Design the piece that holds a motor spindle's rear bearing in its steel sleeve and lets the winding's leads through to the rear, 2,000 a year. Measured rearwards from the small end of the sleeve's 45° cone, which opens from 35 mm to a 36 mm bore, the 17 x 5 mm bearing lies at 1 to 6 mm and must slide as the shaft lengthens, a 16.5 x 13.5 mm wave spring, 1 mm high, pushes it forwards with 26 N, a screwed cap presses at 8 mm on a ring 32.6 to 35.8 mm across, and an M3 set screw enters at 4 mm and 180°, its tip 16.7 mm from the axis. Leads pass 13.5 mm from the axis at 0, 60, 120 and 240°, an M3 earth lug must connect here to earth the sleeve, and the bearing brings 34 N sideways, some 44 K above room temperature, in a sealed space.

The bearing must slide yet stay centred while the seat itself sits without play. I turn the seat from 42CrMo4 steel, which grows with the bearing. Aluminium would open the bore by a further (23 - 12) x 10⁻⁶ x 17 x 44 = 0.008 mm.

The bore is 17.02 mm for sliding and 7 mm deep, which leaves the spring its 1 mm. It is ground in one holding with the outside, so the two run true. The 35.98 mm rim guides the seat in, and a matching 45° cone centres it when the cap presses.

The lead holes are 5 mm, chamfered at both mouths to spare the insulation. Their chamfers reach 13.5 + 2.8 = 16.3 mm from the axis, which is where the cap's ring begins.

A 3.2 mm pocket takes the set screw, which stops the seat turning with the cap and carries the earth to the sleeve. Behind the bearing, a 20 mm hub has a 4 mm wall for the M3 earth screw.

CAD program (CadQuery, mm):

```python
"""Rear seat."""

import math

import cadquery as cq

EDGE = 0.3  # broken edge
LEAD_IN = 0.6  # chamfer at the bore's mouth and the hub's end
SLIP = 0.02  # play of a ground slip fit
REAR_D = 17
REAR_W = 5
WAVE_H = 1
REAR_AT = 120
CORE_SEAT_D = 35
KEYWAY_W, KEYWAY_DEEP = 3.2, 0.8
LEAD_R = 13.5
LEAD_ANGLES = {"U": 0, "V": 120, "W": 240, "T": 60}
SEAT_AT, SEAT_W, SEAT_HUB_D, SEAT_L, SEAT_RECESS_D, SEAT_WALL = 119, 8, 20, 12, 13, 4
PILOT_D = 36
SEAT_D, SEAT_CONE = PILOT_D - SLIP, (PILOT_D - CORE_SEAT_D) / 2
SEAT_BORE_L = REAR_AT + REAR_W + WAVE_H - SEAT_AT
LEAD_HOLE_D = 5
M3 = 3
EARTH_R = 4.5
SET_SCREW_L = 3
SEAT_SCREW_AT = SEAT_AT + SEAT_W / 2
SCREW_TIP_R = CORE_SEAT_D / 2 - KEYWAY_DEEP


def section(*corners):
    """Half the section of a round piece, from its (diameter, z) corners."""
    return cq.Workplane("XZ").polyline([(d / 2, z) for d, z in corners]).close()


floor, bore = SEAT_L - SEAT_WALL, REAR_D + SLIP
seat = section(
    (bore + 2 * LEAD_IN, 0), (CORE_SEAT_D, 0), (SEAT_D, SEAT_CONE - SLIP / 2), (SEAT_D, SEAT_W), (SEAT_HUB_D, SEAT_W),
    (SEAT_HUB_D, SEAT_L - LEAD_IN), (SEAT_HUB_D - 2 * LEAD_IN, SEAT_L), (0, SEAT_L), (0, floor),
    (SEAT_RECESS_D, floor), (SEAT_RECESS_D, SEAT_BORE_L), (bore, SEAT_BORE_L), (bore, LEAD_IN),
).revolve(360, (0, 0, 0), (0, 1, 0))

lead_points = [
    (LEAD_R * math.cos(math.radians(angle)), LEAD_R * math.sin(math.radians(angle)))
    for angle in LEAD_ANGLES.values()
]
lead_holes = cq.Workplane("XY").pushPoints(lead_points).circle(LEAD_HOLE_D / 2).extrude(SEAT_W)
seat = seat.cut(lead_holes)
seat = seat.edges(cq.selectors.RadiusNthSelector(0)).chamfer(EDGE)  # both mouths are chamfered

earth_hole = cq.Workplane("XY", origin=(EARTH_R, 0, SEAT_L)).circle(M3 / 2).extrude(-SEAT_WALL)
seat = seat.cut(earth_hole)

# the set screw's pocket
pocket = (
    cq.Workplane("YZ", origin=(-SCREW_TIP_R, 0, SEAT_SCREW_AT - SEAT_AT))
    .circle(KEYWAY_W / 2)
    .extrude(-SET_SCREW_L)
)
seat = seat.cut(pocket)

result = seat
```
